The shaft of a servo motor carries, in millimetres behind the mounting face: a pinion whose 20.05 mm shank, 26 long, enters the front end at -38.5, held by an M4 screw along the axis; two 38 mm lip seals at -9 to -1 and 14 to 21; a 6208 bearing at 26 to 44, fitted from the front; a rotor core of 48 ±0.04 bore at 66 to 164 with a 5 mm ring at each end; a 6206 at 172 to 188; a brake hub of 25 bore at 193 to 213; and a resolver rotor of 12.7 bore at 241 to 267 with an M12 x 1.25 nut. Core and hub have 8 mm keys, 90 and 18 long. Gear oil wets the front. At worst 5,400 N acts across the shaft at -49.75 with 60 N m; the brake holds 45 N m. Speed is 4,340 rpm. Build 3,000 a year.

Bending decides the front end. With bearing centres at 35 and 180 mm, the front one carries 8.6 kN. The weakest section is its circlip groove, 37.5 mm across: 405 N m gives 78 MPa before the notch. At the 34 mm neck round the pinion's socket it is about 50 MPa. Tempered 42CrMo4 takes both.

It is turned from bar, with the keyways milled. The seal track is induction hardened against lip wear, and all seats are ground in one holding so that they share an axis.

Diameters fall both ways from a 55 mm stop collar. Rearward come 48.05, 30.01, 25.02 and 12.68 mm, so every piece passes the seats behind its own freely. The front ring and the core are then pressed along the 48.05 mm seat. Forward, the 40.01 mm seat lies behind the 38 mm track, so the front bearing passes the track. At 48.05 mm even the largest core bore is tight.

The socket is 27.5 mm deep, 1.5 mm more than the shank, with the M4 thread in its floor. Three circlip grooves hold the two bearings and the hub.

CAD program (build123d, mm):

```python
"""Shaft."""

import functools
from math import radians, tan
from build123d import *

SEAL_SHAFT_D = 38
INNER_SEAL_W = 7
Z_INNER_SEAL = 14
FRONT_BEARING, REAR_BEARING = (40, 80, 18), (30, 62, 16)  # 6208 and 6206
Z_FRONT_BEARING, Z_REAR_BEARING = 26, 172
Z_RETAINER = Z_FRONT_BEARING + FRONT_BEARING[2]
Z_WAVE_SPRING = Z_REAR_BEARING + REAR_BEARING[2]
SHEET_T, SHEETS = 0.5, 196  # EN 10106; stacks are pressed and gauged to their height, with a sheet more or fewer as the strip runs
STACK = SHEETS * SHEET_T
Z_STACK = 66
CORE_KEY_L = 90
CORE_BORE = 48
CORE_FIT = 0.05
RING_T = 5
Z_COLLAR, COLLAR_L, NECK_D, Z_NECK, Z_SEAL_TRACK = -38.5, 8.5, 34, -27, -17.5
SHANK_D = 20
SOCKET_L = 27.5
PINION_THREAD_L = 8.5
SEAT_FIT, STOP_D, STOP_L = 0.01, 55, 6  # ground to js5, the bearing seats lie within k6
FRONT_CLIP, REAR_CLIP, HUB_CLIP = (37.5, 1.75, 1.85), (28.6, 1.5, 1.6), (23.9, 1.2, 1.3)  # DIN 471 groove, ring, groove width
Z_HUB = 193
HUB_BORE = 25
HUB_FIT = 0.02
HUB_L = 20
KEY_W = 8
KEY_H = 7
KEY_L = 18
KEY_DEPTH = 4
TAIL_D = 22
TAIL_THREAD_D = 12
Z_SHAFT_END = 274
RESOLVER_BORE = 12.7
Z_RESOLVER, RESOLVER_L = 241, 26
COARSE = {3: 0.5, 4: 0.7, 5: 0.8, 6: 1, 8: 1.25, 10: 1.5, 12: 1.75}
UP = (Align.CENTER, Align.CENTER, Align.MIN)


def half_section(points):
    """The section to revolve about Z, from corners (r, z) or (r, z, fillet)."""
    with BuildSketch(Plane.XZ) as section:
        Polygon(*[p[:2] for p in points], align=None)
        for r, z, radius in (p for p in points if len(p) == 3):
            fillet(section.vertices().sort_by_distance((r, z, 0))[0], radius)
    return section.sketch


def drill_section(d, depth, point=140):
    """A drilled hole from z = 0 to its full depth, with the drill's point beyond."""
    return half_section([(0, 0), (d / 2, 0), (d / 2, depth), (0, depth + d / 2 / tan(radians(point / 2)))])


@functools.cache
def drilled(d, depth):
    with BuildPart() as hole:
        revolve(drill_section(d, depth), Axis.Z)
    return hole.part


@functools.cache
def tapped(d, depth, pitch=None):
    """A blind thread along +Z, with its tap drill three pitches deeper."""
    pitch = pitch or COARSE[d]
    with BuildPart() as hole:
        add(drilled(round(d - pitch + 0.01, 1), depth + 3 * pitch))
        Cylinder(d / 2, depth, align=UP)
    return hole.part


TRACK_R, FRONT_SEAT_R, CORE_SEAT_R = SEAL_SHAFT_D / 2, (FRONT_BEARING[0] + SEAT_FIT) / 2, (CORE_BORE + CORE_FIT) / 2
BACK_SEAT_R, HUB_SEAT_R, RESOLVER_SEAT_R = (REAR_BEARING[0] + SEAT_FIT) / 2, (HUB_BORE + HUB_FIT) / 2, (RESOLVER_BORE - 0.02) / 2
Z_FRONT_RING = Z_STACK - RING_T
Z_FRONT_LAND, Z_NUT = Z_INNER_SEAL + INNER_SEAL_W + 0.5, Z_RESOLVER + RESOLVER_L
SHAFT_FRONT = [
    (TRACK_R - 1.5, Z_COLLAR), (TRACK_R, Z_COLLAR + 1.5), (TRACK_R, Z_COLLAR + COLLAR_L), (NECK_D / 2, Z_NECK),
    (NECK_D / 2, Z_SEAL_TRACK - 1), (TRACK_R - 0.6, Z_SEAL_TRACK - 1), (TRACK_R, Z_SEAL_TRACK), (TRACK_R, Z_FRONT_LAND),
    (FRONT_SEAT_R, Z_FRONT_LAND + 1), (FRONT_SEAT_R, Z_RETAINER), (23.5, Z_RETAINER), (24, Z_RETAINER + 0.5),
    (24, Z_FRONT_RING - STOP_L), (STOP_D / 2 - 0.5, Z_FRONT_RING - STOP_L), (STOP_D / 2, Z_FRONT_RING - STOP_L + 0.5), (STOP_D / 2, Z_FRONT_RING)]
SHAFT_REAR = [
    (TAIL_THREAD_D / 2 - 1, Z_SHAFT_END), (TAIL_THREAD_D / 2, Z_SHAFT_END - 1), (TAIL_THREAD_D / 2, Z_NUT - 3), (RESOLVER_SEAT_R, Z_NUT - 3.5),
    (RESOLVER_SEAT_R, Z_RESOLVER), (TAIL_D / 2 - 0.5, Z_RESOLVER), (TAIL_D / 2, Z_RESOLVER - 0.5), (TAIL_D / 2, Z_HUB + HUB_L + 5),
    (HUB_SEAT_R, Z_HUB + HUB_L + 3), (HUB_SEAT_R, Z_HUB), (BACK_SEAT_R - 0.5, Z_HUB), (BACK_SEAT_R, Z_HUB - 0.5), (BACK_SEAT_R, Z_REAR_BEARING),
    (19, Z_REAR_BEARING), (19, Z_REAR_BEARING - 0.5), (CORE_SEAT_R - 0.5, Z_REAR_BEARING - 0.5), (CORE_SEAT_R, Z_REAR_BEARING - 1.5), (CORE_SEAT_R, Z_FRONT_RING)]
CLIP_GROOVES = [(FRONT_CLIP[0], Z_FRONT_BEARING - FRONT_CLIP[2], FRONT_CLIP[2]), (REAR_CLIP[0], Z_WAVE_SPRING, REAR_CLIP[2]), (HUB_CLIP[0], Z_HUB + HUB_L, HUB_CLIP[2])]
SHAFT_SOCKET = [(SHANK_D / 2 + 0.3, Z_COLLAR), (SHANK_D / 2, Z_COLLAR + 0.6), (SHANK_D / 2, Z_COLLAR + SOCKET_L)]
Z_KEY, Z_CORE_KEY = Z_HUB + HUB_L / 2, Z_STACK + STACK / 2
KEYWAYS = [(HUB_BORE / 2, Z_KEY, KEY_L), (CORE_BORE / 2, Z_CORE_KEY, CORE_KEY_L)]  # seat radius, middle, length

with BuildPart() as shaft:
    revolve(half_section([(0, Z_COLLAR + SOCKET_L), *reversed(SHAFT_SOCKET), *SHAFT_FRONT, *reversed(SHAFT_REAR), (0, Z_SHAFT_END)]), Axis.Z)
    for d, z, width in CLIP_GROOVES:
        revolve(half_section([(d / 2, z), (d / 2 + 2, z), (d / 2 + 2, z + width), (d / 2, z + width)]), Axis.Z, mode=Mode.SUBTRACT)
    with Locations((0, 0, Z_COLLAR + SOCKET_L)):
        add(tapped(4, PINION_THREAD_L), mode=Mode.SUBTRACT)
    for r, z, length in KEYWAYS:
        with BuildSketch(Plane.YZ.offset(r - KEY_DEPTH)):
            with Locations((0, z)):
                SlotOverall(length, KEY_W, rotation=90)
        extrude(amount=KEY_H, mode=Mode.SUBTRACT)

result = shaft.part
```
